- Holds a wafer box's door, 1.2 kg, against a load port's door while both move away together.
- Datum: the flat seat under the cup. The box's door comes to rest 4 mm above it.
- A registration pin stands in the middle. Its round shoulder is 11 mm across. Above that, a hexagonal flange, 16 mm across flats and 2 mm thick, ends with its underside 1.2 mm above the seat. A socket wrench must reach it.
- The port's face plate surrounds the cup: front 3 mm above the seat, hole 27 mm across.
- Vacuum of −60 kPa comes out of the pin's sides, level with the face of the box's door.
- Pull wanted: at least 60 N per cup.
- When the box's door is home, nothing of the cup may hold it off.
- 80,000 grips a year, one service a year, 15 to 30 °C, isopropanol. Two per port make 600 a year.

Silicone is soft enough to seal under light pressure and withstands isopropanol. The shape is round, without undercuts, so a two-part mould presses it. The mould parts behind the lip, which keeps flash off the sealing face.

- **Lip, 40 mm across:** 0.06 N/mm² × 1257 mm² = 75 N at most. The 60 N asked for needs a seal at least 36 mm across, which is to be tested.
- **Free height, 5.5 mm:** the lip stands 1.5 mm beyond the resting place of the box's door and seals before the doors meet.
- **Lip thickness:** it thins from 0.8 to 0.6 mm. Pressed flat, it fits into the 1 mm between face plate and box door and doesn't hold the door off.
- **Foot, 1.5 mm thick:** the pin's flange squeezes it to 1.2 mm, a fifth, which seals and holds it without glue. The cup comes off with the pin at service.
- **Well, 23 mm wide inside:** it leaves room for a thin-walled socket on the hexagon. Outside it is 26 mm, with 0.5 mm to the face plate all round.

The part in build123d (millimetres):

```python
"""Suction cup."""

from build123d import *

RUNNING = 0.1  # play round the pin's shoulder, on each side
DOOR_FACE_T = 3
CUP_D, CUP_FOOT_D, CUP_T, CUP_H, CUP_LIP = 40, 26, 1.5, 5.5, 0.6  # pressed flat, the lip fits between face plate and box door
REG_SHOULDER = 11


def outline(*corners, mode=Mode.ADD):
    """A polygon through these corners, whichever way round they run, in the sketch being drawn."""
    area = sum(a[0] * b[1] - a[1] * b[0] for a, b in zip(corners, corners[1:] + corners[:1]))
    Polygon(*(corners if area > 0 else corners[::-1]), align=None, mode=mode)


hole, foot, lip = REG_SHOULDER / 2 + RUNNING, CUP_FOOT_D / 2, CUP_D / 2
with BuildPart() as cup:
    with BuildSketch(Plane.XZ):
        outline((hole, 0), (foot, 0), (foot, DOOR_FACE_T + 0.2), (lip, CUP_H - CUP_LIP), (lip, CUP_H), (foot - CUP_T, DOOR_FACE_T + 0.7), (foot - CUP_T, CUP_T), (hole, CUP_T))
    revolve(axis=Axis.Z)

result = cup.part
```
